- The rear deck stand of a cart rests on an 80 mm wide rail along each side wall. This part gives the rail's screws and a cover's edge something to hold in.
- Datum: inner face of the side wall, and the middle of a bay 506 mm long between two cross walls. The top lies flush with the side wall's upper edge.
- Rail: covers the first 76 mm inward. M8 screws 27 mm inward, at -133 and +187 mm along.
- Cover: M4 screws 89 mm inward, at ±210 mm.
- Load on each side: up to 850 N down when loaded, at least 250 N when empty. A push on the deck adds or takes away 400 N.
- Needed on both sides of the cart: 300 a year.

The thread length sets the thickness. With the deck empty, the push leaves at most 400 - 250 = 150 N of lift a side, or 75 N a screw. That is little, but these screws are tightened hard through the rail and may be undone in service. A flat bar of 8 mm S235 gives M8 more than six turns without loose nuts in a closed corner.

The ledge is 100 mm wide, which leaves 9 mm of metal beyond the cover's threads. It fills the 506 mm bay, so it can be welded to the side and to both cross walls.

Under the rail, a window of 50 x 260 mm saves about 0.8 kg; the rail closes it. It stops 26 mm short of each M8 thread.

The piece is flat and its holes go through, so turned over it fits the other side. It is laser-cut, drilled, tapped, welded in and coated with its threads masked. The drilling is for the M4 threads: their 3.3 mm holes are too narrow for a clean laser cut through 8 mm.

CAD program (CadQuery, mm):

```python
"""Ledge under a foot rail. The origin lies on the side wall's inner face, in the middle of the bay and 4 mm below the top; inward is -x."""

import cadquery as cq

HALF = 275  # half width
LENGTH = 1650
WALL = 4  # sides, front bulkhead, rear wall and bumper
INNER = HALF - WALL
STEP_Y = 1140
LEDGE_W, LEDGE_T, LEDGE_WINDOW = 100, 8, (50, 260)
HATCH_SCREWS = (364, 420)
REAR_MID = (STEP_Y + LENGTH - WALL) / 2
REAR_SPAN = LENGTH - WALL - STEP_Y
STAND_Y = (425, 1420)
RAIL_W = 80
REAR_FOOT_X = 244
REAR_FOOT_SCREWS = 320
SIDES = (-1, 1)

RAIL_X = HALF - RAIL_W / 2

ledge = (
    cq.Workplane("XY", origin=(-LEDGE_W / 2, 0, 0))
    .box(LEDGE_W, REAR_SPAN, LEDGE_T)
    .faces(">Z")
    .workplane(origin=(0, 0, 0))
    .pushPoints([(REAR_FOOT_X - INNER, STAND_Y[1] - REAR_MID + s * REAR_FOOT_SCREWS / 2) for s in SIDES])
    .hole(8)
    .faces(">Z")
    .workplane(origin=(0, 0, 0))
    .pushPoints([(HATCH_SCREWS[0] / 2 - INNER, s * HATCH_SCREWS[1] / 2) for s in SIDES])
    .hole(4)
)

# the rail closes this
window = (
    cq.Workplane("XY", origin=(RAIL_X - INNER, STAND_Y[1] - REAR_MID, 0))
    .rect(*LEDGE_WINDOW)
    .extrude(LEDGE_T, both=True)
    .edges("|Z")
    .fillet(12)
)

result = ledge.cut(window)
```
